This part ends a spraying drone's arm and carries motor, speed controller, spray nozzle and lamp.

Datum: rotor axis on the arm's axis; x outboard, z up.

- Arm: 40 mm tube from inboard, ending at x −48, with a 4.1 mm pin hole on top at x −66. Leads leave by a 20 × 26 slot at x −153.
- Motor: flat foot at z 24, M4 threads at x ±10, y ±28.5, pin holes at x −24 and 28. It breathes from below, outside radius 36.8.
- Controller: 56 × 44 × 11, at x −101, base z 23, M3 at (−86, 11) and (−116, −11); it needs cooling. Its cover: M3 at x −160 and −72, y ±24, z 7.
- Nozzle hanger: flat at z −27, M3 at (25, 12.5) and (−25, −12.5).
- Lamp spigot: 37.3 mm, 8 long, at x 47.
- Clip for the leads: M4 at (−135.5, 13), base z 23.
- Arm rest: when the arms are folded, a rest on the next arm holds the round nose near its end. Its lip butts on a lug under the nose, at x 36 to 46.5, y 12.75 to 15.25, down to z −23.
- Loads: 216 N lift, 9.3 N m about the rotor's axis.
- 4,000 a year.

Seven neighbours in one place, and heat to carry away, call for one metal piece. I die-cast it in A380, with a slide from each end for the tube's seat and the lamp's nose.

The tube sits in a bored 40.2 seat 120 long, against a shoulder. Windows leave two slit rings, each closed by an M4 screw, 93 apart. At full lift the outer ring carries 216 × 160 / 93 = 372 N. A dowel sets the tube's angle; two more set the motor's, so the rotor stands true without adjustment.

The motor's deck is 71 across, just inside the air inlets, and 3 thick at its screws, with a spine below. Three slanted fins a side brace it to the nose. The controller lies on a milled shelf, which spreads its heat into the casting and the tube. Shelf, deck and nozzle foot are cast with stock and faced flat.

The model, in FreeCAD:

```python
"""Motor mount. It clamps the tube, carries the motor and the nozzle, and takes the controller's heat."""

import math

import FreeCAD as App
import Part
from FreeCAD import Vector


def sin(angle):
    return math.sin(math.radians(angle))


def cos(angle):
    return math.cos(math.radians(angle))


def tan(angle):
    return math.tan(math.radians(angle))


TUBE_D = 40
TUBE_GRIP = 40.2
LEAD_IN = 0.5
DOWEL, DOWEL_PRESS = (4, 8), 0.02  # ISO 2338 m6, pressed into a seat that is reamed this much under size
DRAFT = 1.5
WALL = 2
PITCH = {3: 0.5, 4: 0.7, 5: 0.8, 6: 1}
CLEAR = {3: 3.4, 4: 4.5, 5: 5.5, 6: 6.6}
CLIP_REACH = 13
SLIT = 1.5
MOUNT_FROM, MOUNT_END, MOUNT_TOP, MOUNT_FOOT = -168, 47, 24, -27
MOUNT_DRAFT, CORE_DRAFT, MOUNT_STOCK = 0.8, 0.6, 0.3
SLEEVE_OUT, TUBE_END = TUBE_GRIP / 2 + WALL, -48  # the tube ends at a shoulder
MOUNT_NOSE, NOSE_CREST, NOSE_CORE = (20.1, 21.3, 21), 36, 18.95  # radii at its root, crest and mouth; x of the crest; the core's radius at the mouth
MOUNT_WINDOWS, WINDOW_TOP = ((-152, -76), (-58, -52)), -2  # they leave two clamping rings under the saddle
PINCH_X, PINCH_Z, MOUNT_EAR, EAR_W, EAR_ROOT = (-160, -67), -25.5, 8, 8, 10
MOTOR_DECK, MOTOR_DECK_T, SPINE_W = 71, 3, 18
FINS, FIN_Z, FIN_LEAN, FIN_T, FIN_R = ((-24, 34), (0, 44), (24, 39)), 8, 15, 3.8, 25  # x at FIN_Z and half width at the top; each runs down into a ring of FIN_R
FOOT_PAD, FOOT_PAD_T, FOOT_BOSS = (-31, 35, 16.5), 2.4, 6.5  # from, to, half width; its thickness; the width of its screws' bosses
STOP_LUG = (12.75, 15.25, -23)  # the arm rest's lip butts on it: y from and to, lower edge
MOTOR_BOLTS, MOTOR_SPOT = (10, 28.5), 8
MOUNT_DOWELS = (-24, 28)
TUBE_DOWEL = -66
ESC_SEAT, ESC_SHELF, SHELF_PAD, FACING_D, FACING_TO = 23, (-72, 22), 17, 50, -64  # the shelf's end and half width; half width of its screws' pads; the cutter that faces it
COVER_SIDE, COVER_BOSS = 24, 7
SLOT_X, WIRE_SLOT = -153, (20, 26, 6.5)  # the arm's plug passes through it: length, width, corner
POD_CLIP_X = -135.5
ESC_X = -101
ESC_BOLT = (15, 11)
COVER_SCREWS, COVER_SCREW_Z = (-160, -72), 7
ROOT_SCREW = (25, 12.5)
BOTH = (1, -1)


def quartered(points):
    return [(sx * x, sy * y) for x, y in points for sx in BOTH for sy in BOTH]


def hole(at, along, d, depth):
    """The cutter of a hole; it starts a little above the face."""
    at, along = Vector(*at), Vector(*along)
    return Part.makeCylinder(d / 2, depth + 1.5, at - along * 1.5, along)


def tapped(at, along, size, depth, thread=None):
    """A thread stands at its major diameter."""
    core = hole(at, along, size - PITCH[size], depth)
    return core.fuse(hole(at, along, size, thread or depth - 2 * PITCH[size]))


def polygon(points, radius=0, inset=0, z=0):
    """A wire through points, drawn in by inset, with rounded corners; a point's third number rounds that corner alone."""
    turning = sum(a[0] * b[1] - a[1] * b[0] for a, b in zip(points, [*points[1:], points[0]]))
    if turning < 0:
        points = points[::-1]
    corners = [Vector(p[0], p[1], z) for p in points]
    count = len(corners)
    bends = []
    for i, point in enumerate(points):
        a = (corners[i] - corners[i - 1]).normalize()
        b = (corners[(i + 1) % count] - corners[i]).normalize()
        corner = corners[i] + Vector(-a.y - b.y, a.x + b.x, 0) * (inset / (1 + a.dot(b)))
        own = point[2] if len(point) == 3 else radius
        if own:
            r = own - inset
            half_turn = a.getAngle(b) / 2
            back = r * math.tan(half_turn)
            middle = corner + (b - a).normalize() * (r / math.cos(half_turn) - r)
            bends.append((corner - a * back, middle, corner + b * back))
        else:
            bends.append((corner,))
    edges = []
    for i, bend in enumerate(bends):
        if len(bend) == 3:
            edges.append(Part.Arc(*bend).toShape())
        edges.append(Part.LineSegment(bend[-1], bends[(i + 1) % count][0]).toShape())
    return Part.Wire(edges)


def box_corners(x0, x1, y0, y1):
    return [(x0, y0), (x1, y0), (x1, y1), (x0, y1)]


def turned(profile):
    """The solid that a profile of (radius, place along the X axis) sweeps out."""
    outline = polygon([(along, radius, *rounded) for radius, along, *rounded in profile])
    return Part.Face(outline).revolve(Vector(0, 0, 0), Vector(1, 0, 0), 360)


def seat(d, mouth, end):
    """A bore from its mouth, which has a lead-in, to end."""
    inward = math.copysign(LEAD_IN, end - mouth)
    return turned([(0, mouth), (d / 2 + LEAD_IN, mouth), (d / 2, mouth + inward), (d / 2, end), (0, end)])


def dowel_seat(at, along, depth):
    return hole(at, along, DOWEL[0] - DOWEL_PRESS, depth)


def cover_screws():
    """The place of each screw's face and the way it looks."""
    return [(Vector(x, side * COVER_SIDE, COVER_SCREW_Z), Vector(0, side * cos(DRAFT), sin(DRAFT))) for x in COVER_SCREWS for side in BOTH]


ESC_BOLTS = [(ESC_X + side * ESC_BOLT[0], side * ESC_BOLT[1]) for side in BOTH]
ROOT_SCREWS = [(side * ROOT_SCREW[0], side * ROOT_SCREW[1]) for side in BOTH]
MOTOR_SEAT = MOUNT_TOP - MOTOR_DECK_T


def drafted(points, half, draft=MOUNT_DRAFT, radius=0):
    """A feature of the mount, drawn in its parting plane as (x, z) and drafted to both sides."""
    inset = half * tan(draft)
    sections = [polygon(points, radius, inset, -half), polygon(points, radius), polygon(points, radius, inset, half)]
    return Part.makeLoft(sections, True, True).rotated(Vector(0, 0, 0), Vector(1, 0, 0), 90)


def rib(x0, x1, z0, z1, half, radius=0.8):
    return drafted(box_corners(x0, x1, z0, z1), half, radius=radius)


def with_stock(z, half):
    """The height at the parting of a cast face that is milled to z."""
    return z + math.copysign(MOUNT_STOCK + half * tan(MOUNT_DRAFT), z)


def mount_fin(x, half):
    """It leans outboard toward its foot, and its edge slants from the motor's rim in to the nose."""
    top, foot = with_stock(MOUNT_TOP, MOTOR_DECK / 2), MOUNT_FOOT + 1
    upper, lower = (x + (FIN_Z - z) * tan(FIN_LEAN) for z in (top, foot))
    shoulder = MOUNT_TOP - WALL
    touch = math.degrees(math.atan2(shoulder, half) - math.acos(FIN_R / math.hypot(half, shoulder)))
    foot_half = FIN_R * cos(55) - 1

    def at(y, z):
        return Vector(-MOTOR_DECK, y, z)

    def flank(side):
        """The edges of one side, from the top down to the foot."""
        ring = [at(side * FIN_R * cos(angle), FIN_R * sin(angle)) for angle in (touch, (touch - 55) / 2, -55)]
        return [
            Part.LineSegment(at(side * half, top), at(side * half, shoulder)).toShape(),
            Part.LineSegment(at(side * half, shoulder), ring[0]).toShape(),
            Part.Arc(*ring).toShape(),
            Part.LineSegment(ring[2], at(side * foot_half, foot)).toShape(),
        ]

    outline = Part.Wire([
        Part.LineSegment(at(-half, top), at(half, top)).toShape(),
        *flank(1),
        Part.LineSegment(at(foot_half, foot), at(-foot_half, foot)).toShape(),
        *reversed(flank(-1)),
    ])
    fin = Part.Face(outline).extrude(Vector(2 * MOTOR_DECK, 0, 0))
    return fin.common(drafted([(lower - FIN_T / 2, foot), (lower + FIN_T / 2, foot), (upper + FIN_T / 2, top), (upper - FIN_T / 2, top)], half + 1))


def mount_cores():
    """The two slides: one forms the tube's seat, the other the nose."""
    mouth, meet = TUBE_GRIP / 2 - MOUNT_STOCK, TUBE_END - 0.5
    return [turned([(0, end), (r, end), (r - abs(end - meet) * tan(CORE_DRAFT), meet), (0, meet)]) for r, end in ((mouth, MOUNT_FROM), (NOSE_CORE, MOUNT_END))]


def cast_motor_mount():
    """Parted upright along the arm: a saddle with the controller's shelf and two clamping rings, then the finned nose under the motor's deck."""
    (root, crest, mouth), (shelf_end, shelf_half), (pad_from, pad_to, pad_half) = MOUNT_NOSE, ESC_SHELF, FOOT_PAD
    shelf, deck, foot = with_stock(ESC_SEAT, shelf_half), with_stock(MOUNT_TOP, MOTOR_DECK / 2), with_stock(MOUNT_FOOT, pad_half)
    collar, lug_from, lug_to, lug_foot = TUBE_END + 3, *STOP_LUG

    mount = turned([(0, MOUNT_FROM), (SLEEVE_OUT - 0.4, MOUNT_FROM), (SLEEVE_OUT, MOUNT_FROM + 0.4), (SLEEVE_OUT + 0.2, collar - 1, 1), (root, collar + 1.5, 2), (crest, NOSE_CREST), (mouth, MOUNT_END), (0, MOUNT_END)])
    for start, end in MOUNT_WINDOWS:
        mount = mount.cut(drafted(box_corners(start, end, MOUNT_FOOT - 5, WINDOW_TOP), SLEEVE_OUT + 1, -MOUNT_DRAFT, 2.5))

    features = [
        rib(MOUNT_FROM + 1, shelf_end, ESC_SEAT - WALL - 0.2, shelf, shelf_half),
        rib(MOUNT_FROM + 1.5, 0, TUBE_D / 3, shelf - 0.1, SPINE_W / 2),
    ]
    for start, end in ((MOUNT_FROM + 2, POD_CLIP_X + 4), *((x - 3.2, x + 3.2) for x, _ in ESC_BOLTS)):
        features.append(rib(start, end, TUBE_D / 4, ESC_SEAT - 1, SHELF_PAD))
    for at, way in cover_screws():
        features.append(Part.makeCone(COVER_BOSS / 2 + 0.5, COVER_BOSS / 2, 8, at - way * 8, way))

    motor_deck = rib(-MOTOR_DECK, MOTOR_DECK, MOTOR_SEAT - MOUNT_STOCK - MOTOR_DECK / 2 * tan(MOUNT_DRAFT), deck, MOTOR_DECK / 2 + 1)
    motor_deck = motor_deck.fuse(rib(-MOTOR_DECK, MOTOR_DECK, TUBE_D / 3, MOUNT_TOP - 1, SPINE_W / 2))
    features.append(motor_deck.common(Part.makeCylinder(MOTOR_DECK / 2, 2 * MOTOR_DECK, Vector(0, 0, -MOTOR_DECK))))

    for x, half in FINS:
        features.append(mount_fin(x, half))
    features.append(rib(pad_from, pad_to + 0.6, foot, MOUNT_FOOT + FOOT_PAD_T, pad_half))
    for x, _ in ROOT_SCREWS:
        features.append(rib(x - FOOT_BOSS / 2, x + FOOT_BOSS / 2, MOUNT_FOOT + 1, -TUBE_D / 4, pad_half - 0.5))
    for x in PINCH_X:
        features.append(drafted([(x - EAR_ROOT / 2, -TUBE_D / 3), (x - EAR_W / 2, PINCH_Z - 4.5, 3.5), (x + EAR_W / 2, PINCH_Z - 4.5, 3.5), (x + EAR_ROOT / 2, -TUBE_D / 3)], MOUNT_EAR))

    lug, lug_length = box_corners(lug_from, lug_to, lug_foot, -TUBE_D / 3), MOUNT_END - NOSE_CREST - 0.5
    stop_lug = Part.makeLoft([polygon(lug, 1), polygon(lug, 1, lug_length * tan(MOUNT_DRAFT), lug_length)], True, True)
    stop_lug.Placement = App.Placement(Vector(NOSE_CREST, 0, 0), App.Rotation(Vector(1, 1, 1), 120))  # drawn as (y, z), it runs along x
    features.append(stop_lug)

    for feature in features:
        mount = mount.fuse(feature)
    mount = mount.removeSplitter()
    for core in mount_cores():
        mount = mount.cut(core)
    return mount


MOTOR_MOUNT_HOLES = [
    *[hole((x, MOUNT_EAR, PINCH_Z), (0, -1, 0), CLEAR[4], MOUNT_EAR - SLIT / 2) for x in PINCH_X],
    *[tapped((x, -MOUNT_EAR, PINCH_Z), (0, 1, 0), 4, MOUNT_EAR + 2.5) for x in PINCH_X],
    *[tapped((x, y, MOUNT_FOOT), (0, 0, 1), 3, 9.5, 8.2) for x, y in ROOT_SCREWS],
    *[hole((x, y, MOUNT_TOP), (0, 0, -1), CLEAR[4], MOTOR_DECK_T + 0.5) for x, y in quartered([MOTOR_BOLTS])],
    *[dowel_seat((x, 0, MOUNT_TOP), (0, 0, -1), 8) for x in MOUNT_DOWELS],
    dowel_seat((TUBE_DOWEL, 0, ESC_SEAT), (0, 0, -1), 6),
    *[tapped(at, way * -1, 3, 9) for at, way in cover_screws()],
    *[tapped((x, y, ESC_SEAT), (0, 0, -1), 3, 11) for x, y in ESC_BOLTS],
    tapped((POD_CLIP_X, CLIP_REACH, ESC_SEAT), (0, 0, -1), 4, 12),
]

mount = cast_motor_mount()
mount = mount.cut(seat(TUBE_GRIP, MOUNT_FROM, TUBE_END))
mount = mount.cut(Part.makeBox(2 * MOTOR_DECK, 2 * MOTOR_DECK, 10, Vector(-MOTOR_DECK, -MOTOR_DECK, MOUNT_TOP)))

facing = Part.makeBox(FACING_TO - MOUNT_FROM, FACING_D, 2, Vector(MOUNT_FROM, -FACING_D / 2, ESC_SEAT))
facing = facing.fuse(Part.makeCylinder(FACING_D / 2, 2, Vector(FACING_TO, 0, ESC_SEAT))).removeSplitter()
mount = mount.cut(facing)

length, width, corner = WIRE_SLOT
wire_slot = polygon(box_corners(SLOT_X - length / 2, SLOT_X + length / 2, -width / 2, width / 2), corner)
mount = mount.cut(Part.Face(wire_slot).extrude(Vector(0, 0, ESC_SEAT)))

mount = mount.cut(Part.makeBox(MOTOR_DECK + 4, MOTOR_DECK, 2, Vector(-(MOTOR_DECK + 4) / 2, -MOTOR_DECK / 2, MOUNT_FOOT - 2)))
for x, y in quartered([MOTOR_BOLTS]):
    mount = mount.cut(Part.makeCylinder(MOTOR_SPOT / 2, 2, Vector(x, y, MOTOR_SEAT - 2)))
mount = mount.cut(Part.makeBox(sum(MOUNT_WINDOWS[1]) / 2 - MOUNT_FROM, SLIT, 40, Vector(MOUNT_FROM, -SLIT / 2, -40)))
for cutter in MOTOR_MOUNT_HOLES:
    mount = mount.cut(cutter)

result = mount.removeSplitter()
Part.show(result)
```
